The lower body shell of a six-armed cargo drone keeps rain and dust off the electronics. Datum: the hub's centre in the arms' plane, nose towards -y.

- Its rim tucks inside the upper shell, a twelve-sided skirt 235 mm from centre to inner face that ends 10 mm below the datum. The skirt's nose reaches y = -288 outside and is 172 mm wide, with 45° cheeks. Foam tape seals the lap.
- Six rubber boots with 46 mm square necks, their corners rounded to 2 mm, cross the rim, every 60° from +x.
- M4 screws enter four posts at 30, 150, 210 and 330°, 19 mm below the datum.
- The hub plate's underside is at -29.5 mm; the leg beams' tops are at -68 mm.
- Four 18 mm leg spacers pass through at x ±164.5, y ±95.
- A 92 mm fan hangs centrally below, on an 82.5 mm screw square. Its lead comes in through a grommet, which needs a 6 mm hole at x 0, y -62.
- A ground sensor and two cable glands need 12.5 mm holes; a landing lamp needs 8.2 mm.
- Outdoors, -10 to 45 °C. 60 a year.

The shell carries little beyond its fan, so a thin skin is enough. I form it from ASA sheet, which stands sunlight, and rout and drill it afterwards. One simple mould suits 60 a year.

The wall is 2 mm. The sides lean in by 3.2° so that the shell leaves the mould, and the body's facets meet in 5 mm radii. At the rim the drum measures 232.2 mm from centre to face, which leaves nearly 3 mm in the lap for the compressed tape.

The floor lies 65 mm down, 3 mm above the leg beams. It has an 88 mm opening for the fan and 19.5 mm holes for the leg spacers, 0.75 mm clear all round. Six notches, 46 mm wide, take the boots. Their lower corners have a 2 mm radius, like the boots' necks: a router cannot cut them sharp, and ASA tends to crack from a sharp corner. Three 5 mm holes in the floor let water out.

The model, in build123d:

```python
"""Belly."""

import functools
import math
from build123d import *

ARMS = 6  # every 60 degrees from +x; the nose lies between two of them
CLEAR = {3: 3.4, 4: 4.5, 5: 5.5, 6: 6.6}
POST_BAYS = (30, 150, 210, 330)
BELLY_SCREW_Z = -19
SHELL_T, SHELL_EDGE_R, NOSE_EDGE_R, DRAFT = 2, 5, 4.5, 3.2
CANOPY_RIM, CANOPY_APOTHEM, CANOPY_SHOULDER, CANOPY_ROWS = -10, 237, 74, ((182, 130), (120, 153))
BELLY_RIM, BELLY_INSET, BELLY_SHOULDER, BELLY_ROWS = -2, 4.8, -40, ((196, -65),)
NOSE_Y, NOSE_HALF, NOSE_FRONT_HALF, NOSE_BROW, NOSE_CREST, CHIN = 288, 86, 56, 46, (168, 133), (-50, 266, -63)
BROW_FACET = (0.55, -0.47, 0.7)
NOTCH_HALF, NOTCH_CORNER_R = 23, 2  # the corners match the boots' necks
BARREL_HOLE = 12.5
TERRAIN_Y = -242
LAMP_HOLE = 8.2
LANDING_LAMP = (-26, -34)
FAN_SCREWS = 82.5
FAN_HOLE_D = 88
FAN_LEAD_Y = -62
FAN_GROMMET = (3, 6, 9, 1.5)
GLAND_X = 165
STRUT_Y = 95
SPACER_R = 190
SPACER_D = 18
TAN_DRAFT = math.tan(math.radians(DRAFT))
FLOOR_Z = BELLY_ROWS[-1][1]
SPACER_X = math.sqrt(SPACER_R**2 - STRUT_Y**2)
FLIP = Rot(180, 0, 0)


def four(width, depth, z=0):
    return [Pos(x * width / 2, y * depth / 2, z) for x in (-1, 1) for y in (-1, 1)]


def ring(count, r, z=0, start=0):
    return [Rot(0, 0, start + 360 * k / count) * Pos(r, 0, z) for k in range(count)]


def each(frames, places):
    return [frame * place for frame in frames for place in places]


def behind(places, thickness):
    """On the far side of a wall, looking away from it."""
    return each(places, [Pos(0, 0, -thickness) * FLIP])


def skirt(z, belly=False):
    """The apothem of a shell's outer face at that height."""
    return CANOPY_APOTHEM - BELLY_INSET - (BELLY_RIM - z) * TAN_DRAFT if belly else CANOPY_APOTHEM - (z - CANOPY_RIM) * TAN_DRAFT


def nose_facets(belly=False):
    """The front, right cheek and right flank of the nose, as planes on the rim whose y axes point up."""
    inset, rim, lean = (BELLY_INSET, BELLY_RIM, -TAN_DRAFT) if belly else (0, CANOPY_RIM, TAN_DRAFT)
    facets = []
    for x, y, turn in ((0, -NOSE_Y, 0), (NOSE_FRONT_HALF, -NOSE_Y, 45), (NOSE_HALF, 0, 90)):
        c, s = math.cos(math.radians(turn)), math.sin(math.radians(turn))
        facets.append(Plane((x - inset * s, y + inset * c, rim), x_dir=(c, s, 0), z_dir=(s, -c, lean)))
    return facets


POSTS = [Rot(0, 0, angle) for angle in POST_BAYS]
BELLY_SCREW = Pos(skirt(BELLY_SCREW_Z, True), 0, BELLY_SCREW_Z) * Rot(0, 90 + DRAFT, 0)
SPACERS = four(2 * SPACER_X, 2 * STRUT_Y)
GLANDS = [Pos(x, 0, FLOOR_Z) * FLIP for x in (-GLAND_X, GLAND_X)]
BROW = Vector(0, -NOSE_Y + (NOSE_BROW - CANOPY_RIM) * TAN_DRAFT, NOSE_BROW)
BROW_PLANE = Plane(BROW + Vector(NOSE_FRONT_HALF - 4, 0, 0), z_dir=BROW_FACET)
CHIN_LAMP = nose_facets(True)[0].location * Pos(*LANDING_LAMP, 0)
TERRAIN = Pos(0, TERRAIN_Y, CHIN[2]) * FLIP
FAN_HOLES = four(FAN_SCREWS, FAN_SCREWS, FLOOR_Z)
FAN_LEAD_HOLE = Pos(0, FAN_LEAD_Y, FLOOR_Z)


def holes(places, d, depth=None):
    with Locations(*places):
        Hole(d / 2, depth)


@functools.cache
def hull(belly, inset):
    """The solid form of the canopy or the belly, less inset all round; it runs 30 past the rim."""
    rim, shoulder, rows, up = (BELLY_RIM, BELLY_SHOULDER, BELLY_ROWS, -1) if belly else (CANOPY_RIM, CANOPY_SHOULDER, CANOPY_ROWS, 1)
    past = rim - 30 * up
    rows = [(skirt(past, belly), past), (skirt(shoulder, belly), shoulder), *rows]
    with BuildPart() as drum:
        with BuildSketch(Plane.XZ):
            Polygon(*rows, *[(-a, z) for a, z in rows[::-1]], align=None)
            offset(amount=-inset, kind=Kind.INTERSECTION)
        slab = extrude(amount=NOSE_Y, both=True)
        for k in range(1, 6):
            add(Rot(0, 0, 30 * k) * slab, mode=Mode.INTERSECT)
        fillet([e for e in drum.edges() if up * (e.center().Z - rim) > -20], SHELL_EDGE_R - inset)
    front, cheek, flank = nose_facets(belly)
    reach = lambda z: front.origin.Y + up * (z - rim) * TAN_DRAFT
    side = [(reach(CHIN[0]), CHIN[0]), (-CHIN[1], CHIN[2]), (-100, CHIN[2])] if belly else [(BROW.Y, BROW.Z), (-NOSE_CREST[0], NOSE_CREST[1]), (-100, NOSE_CREST[1])]
    cuts = [cheek, flank] if belly else [cheek, flank, BROW_PLANE]
    with BuildPart() as nose:
        with BuildSketch(Plane.YZ):
            Polygon((-100, past), (reach(past), past), *side, align=None)
            offset(amount=-inset, kind=Kind.INTERSECTION)
        extrude(amount=NOSE_HALF + 20, both=True)
        for cut in cuts:
            for x in (1, -1):
                split(bisect_by=Plane((x * cut.origin.X, cut.origin.Y, cut.origin.Z), z_dir=(x * cut.z_dir.X, cut.z_dir.Y, cut.z_dir.Z)).offset(-inset), keep=Keep.BOTTOM)
        fillet([e for e in nose.edges() if up * (e.center().Z - rim) > -20 and e.center().Y < -110], NOSE_EDGE_R - inset)
    return drum.part + nose.part


def arm_notches():
    with BuildSketch() as notch:
        RectangleRounded(2 * NOTCH_HALF, 2 * NOTCH_HALF, NOTCH_CORNER_R)
    for place in ring(ARMS, CANOPY_APOTHEM - 4):
        extrude(place * Rot(0, 90, 0) * notch.sketch, 12, both=True, mode=Mode.SUBTRACT)


BELLY_HOLES = (([TERRAIN, *GLANDS], BARREL_HOLE), (each(POSTS, [BELLY_SCREW]), CLEAR[4]), ([CHIN_LAMP], LAMP_HOLE), (behind(ring(3, 120, FLOOR_Z, 90), 0), 5), (behind(SPACERS, -FLOOR_Z), SPACER_D + 1.5),
               (behind(FAN_HOLES, 0), CLEAR[4]), (behind([FAN_LEAD_HOLE], 0), FAN_GROMMET[1]))

with BuildPart() as part:
    add(hull(True, 0))
    add(hull(True, SHELL_T), mode=Mode.SUBTRACT)
    split(bisect_by=Plane.XY.offset(BELLY_RIM), keep=Keep.BOTTOM)
    arm_notches()
    for places, d in BELLY_HOLES:
        holes(places, d, 9)
    holes([Pos(0, 0, FLOOR_Z) * FLIP], FAN_HOLE_D, 9)

result = part.part
```
